Four M4 socket screws hold a track module on our duct robot, and their heads need covering against knocks and dirt. Measure from the drive axle, x forward, z up, and outward from the track's side plate.

The heads are 7 mm across and stand 2.5 mm out, at x = 41.5 and 58.5, z = ±16. The plate offers M5 threads at (10.2, 14), (16.5, −14), (68, 14) and (68, −14). It has an opening from x = 22 to 62, 20 mm high. A slot for a tensioning driver starts at x = 78 and must stay open.

In the smallest duct the curved wall passes close below: at z = −23.8 beside the plate, −21.0 at 3 mm out and −20.1 at 4 mm out. Crews take this part off to change a track. Make 40 a year for the right side.

The duct wall sets the lower edge. A plate 4 mm thick reaching down to z = −20.75, with a 1 mm chamfer round its outer face, clears the wall by about 0.2 mm, measured square to it, at both corners of that chamfer. A square edge would touch.

The thickness comes from the screws. An M5 countersink takes 2.85 mm, and the M4 heads need 2.5 mm of room behind. Blind pockets 7.5 mm wide and 2.7 mm deep clear them by 0.2 mm and leave a 1.3 mm skin.

The cover is milled from 6061-T6 and runs from x = 3.5 to 75, short of the driver slot. A pocket 40 × 20 mm in the back, over the plate's opening, takes out weight at the same 2.7 mm depth. The lower rear corner is cut by 8.5 × 19 mm and the other three by 2 mm.

CAD program (build123d, mm):

```python
"""Side cover right. Hides the four screws that hold the track on the body.

X runs forward from the drive axle. Y is the brief's z, upward from the axle, and Z points outward from the side plate's face.
"""

from dataclasses import dataclass
from build123d import *

OUTER_WINDOW_X, OUTER_WINDOW = 42, (40, 20, 5)  # in the plate and in the back of the cover
COVER_X0, COVER_X1, COVER_H, COVER_T, COVER_EDGE = 3.5, 75, 41.5, 4, 1
COVER_CUT, COVER_CORNER = (8.5, 19), 2  # the lower rear corner, and the other three
COVER_SCREWS = [(10.2, 14), (16.5, -14), (68, 14), (68, -14)]
MOUNT_XS = (41.5, 58.5)
MOUNT_Y = 16
MOUNT_SINK = 1.5
MOUNT_HEAD_ROOM = (7.5, 4.2)
CLEAR = {2: 2.4, 3: 3.4, 4: 4.5, 5: 5.5}
SUNK_HEAD = {2: 4.48, 3: 6.72, 4: 8.96, 5: 11.2}
PZ = (0, 0, 1)
MZ = (0, 0, -1)
HANGING = (Align.CENTER, Align.CENTER, Align.MAX)
BOTH = (-1, 1)


@dataclass
class Holes:
    """One line of a hole table: the mouths lie at "at", on a face that looks along "out"."""
    name: str
    at: list
    out: tuple
    d: float
    depth: float
    kind: str = "drill"  # drill, flat (square bottom), ream, bore or tap
    through: bool = False
    mouth: float = 0  # diameter of a 90 degree countersink or lead-in
    pitch: float = 0


def sunk(name, at, out, m, depth):
    return Holes(name, at, out, CLEAR[m], depth, "drill", True, SUNK_HEAD[m])


def cut_holes(table):
    """Cuts the holes of a table into the part that is being built."""
    for h in table:
        with Locations(*[Plane(p, z_dir=h.out) for p in h.at]):
            Cylinder(h.d / 2, h.depth, align=HANGING, mode=Mode.SUBTRACT)
            if h.kind == "tap" and not h.through:
                Cylinder((h.d - h.pitch) / 2, h.depth + 2 * h.pitch, align=HANGING, mode=Mode.SUBTRACT)
            if h.kind == "ream" and not h.through:
                Cylinder(round(h.d - 0.2, 1) / 2, h.depth + 0.5, align=HANGING, mode=Mode.SUBTRACT)
            if h.mouth:
                Cone(h.d / 2, h.mouth / 2, (h.mouth - h.d) / 2, align=HANGING, mode=Mode.SUBTRACT)


def at_z(points, z):
    return [(x, y, z) for x, y in points]


MOUNT_SCREWS = [(x, s * MOUNT_Y) for x in MOUNT_XS for s in BOTH]


def outer_window():
    with BuildSketch() as window:
        with Locations((OUTER_WINDOW_X, 0)):
            RectangleRounded(*OUTER_WINDOW)
    return window.sketch


COVER_HOLLOW = MOUNT_HEAD_ROOM[1] - MOUNT_SINK
COVER_HOLES = [sunk("cover screws", at_z(COVER_SCREWS, COVER_T), PZ, 5, COVER_T),
               Holes("mounting screw heads", at_z(MOUNT_SCREWS, 0), MZ, MOUNT_HEAD_ROOM[0], COVER_HOLLOW, "flat")]


def cover_outline():
    top = COVER_H / 2
    with BuildSketch() as outline:
        Polygon((COVER_X1, -top), (COVER_X1, top), (COVER_X0, top), (COVER_X0, COVER_CUT[1] - top), (COVER_X0 + COVER_CUT[0], -top), align=None)
        chamfer([v for v in outline.vertices() if v.Y > 0 or v.X > COVER_X1 - 1], COVER_CORNER)
    return outline.sketch


with BuildPart() as cover:
    extrude(cover_outline(), COVER_T)
    chamfer(cover.edges().group_by(Axis.Z)[-1], COVER_EDGE)
    extrude(outer_window(), COVER_HOLLOW, mode=Mode.SUBTRACT)
    cut_holes(COVER_HOLES)

result = cover.part
```
